A swinging stop lever limits the rotation of a heavy arm's column, and this part holds the lever's pin from above, across the open rear of the column; 150 are needed a year. From the pin's axis, with x forward and the column's flat seat as zero height, the column offers M12 threads at x = −92, y = ±122 and x = −62, y = ±162 mm, while the pin has an 88 mm shoulder at zero height, a spigot 40 mm across and 12 mm high above it, and an M16 thread in its end. When the drive's peak torque presses the arm against its stop, the lever pushes the pin sideways with about 62 kN, 45 mm below the seat.

The pin hangs from this part alone, so its shoulder needs a stiff, flat face to be clamped against. A 30 mm plate of S355, 172 × 360 mm, is flame-cut and milled.

A 40 mm bore, 14 mm deep, takes the spigot and the side force. One M16 screw from above pulls the shoulder up against the underside.

Two pockets, 20 mm deep, and a shallow 4 mm recess take out about 3.5 kg. Between the pockets a band 120 mm wide and 26 mm thick remains over the pin.

Four M12 screws sit in 13 mm counterbores. At about 73 kN each and a friction of 0.15 they would hold 44 kN against a push through their middle. The pin stands 77 mm ahead of that, so its push also turns the plate, and they hold only about 39 kN, less than the full 62. In a hard stop the plate may shift by the holes' 0.75 mm until the screws bear. I accept that for a rare event. The outer edges are broken by 0.5 mm before painting.

CAD program (CadQuery, mm):

```python
"""Stop bridge."""

import math
import cadquery as cq

LEAD_IN, EDGE_BREAK = 0.8, 0.5
CLEARANCE = {3: 3.4, 4: 4.5, 5: 5.5, 6: 6.6, 8: 9, 10: 11, 12: 13.5, 16: 17.5, 20: 22}
HEAD_D = {3: 5.5, 4: 7, 5: 8.5, 6: 10, 8: 13, 10: 16, 12: 18, 16: 24, 20: 30}  # ISO 4762
BRIDGE_T = 30

BRIDGE_SCREWS = [(-92, 122), (-62, 162), (-62, -162), (-92, -122)]
LEVER_PIN_D = 40
BRIDGE_RECESS = 4

# Plate with its recess and the counterbores for the screw heads
recess = (
    cq.Workplane(origin=(2, 0, BRIDGE_T - BRIDGE_RECESS))
    .box(96, 304, BRIDGE_RECESS, centered=(True, True, False))
    .edges("|Z").fillet(14)
)
sinks = (
    cq.Workplane(origin=(0, 0, BRIDGE_T - 13))
    .pushPoints(BRIDGE_SCREWS)
    .circle(math.ceil(HEAD_D[12] + 1.5) / 2)
    .extrude(13)
)
piece = (
    cq.Workplane(origin=(-24, 0, 0))
    .box(172, 360, BRIDGE_T, centered=(True, True, False))
    .edges("|Z").fillet(8)
    .cut(recess)
    .cut(sinks)
    .faces("<Z or >Z").edges().chamfer(EDGE_BREAK)
)

# Deep pockets in the floor of the recess
pocket = (
    cq.Workplane(origin=(2, 105, BRIDGE_T - BRIDGE_RECESS - 20))
    .box(92, 90, 20, centered=(True, True, False))
    .edges("|Z").fillet(12)
)
floor = BRIDGE_T - BRIDGE_RECESS
piece = (
    piece.cut(pocket)
    .cut(pocket.mirror("XZ"))
    .edges(cq.selectors.BoxSelector((-45, -151, floor - 0.5), (49, 151, floor + 0.5), boundingbox=True))
    .chamfer(EDGE_BREAK)
)

# Seat of the lever pin, with its lead-in
piece = (
    piece.cut(cq.Workplane("XY").circle(LEVER_PIN_D / 2).extrude(14))
    .edges(cq.selectors.BoxSelector((-21, -21, -0.5), (21, 21, 0.5), boundingbox=True))
    .chamfer(LEAD_IN)
)

# Clearance holes for the lever pin's screw and the bridge's screws
pin_hole = cq.Workplane("XY").circle(CLEARANCE[16] / 2).extrude(BRIDGE_T)
screw_holes = cq.Workplane("XY").pushPoints(BRIDGE_SCREWS).circle(CLEARANCE[12] / 2).extrude(BRIDGE_T)

result = piece.cut(pin_hole).cut(screw_holes)
```
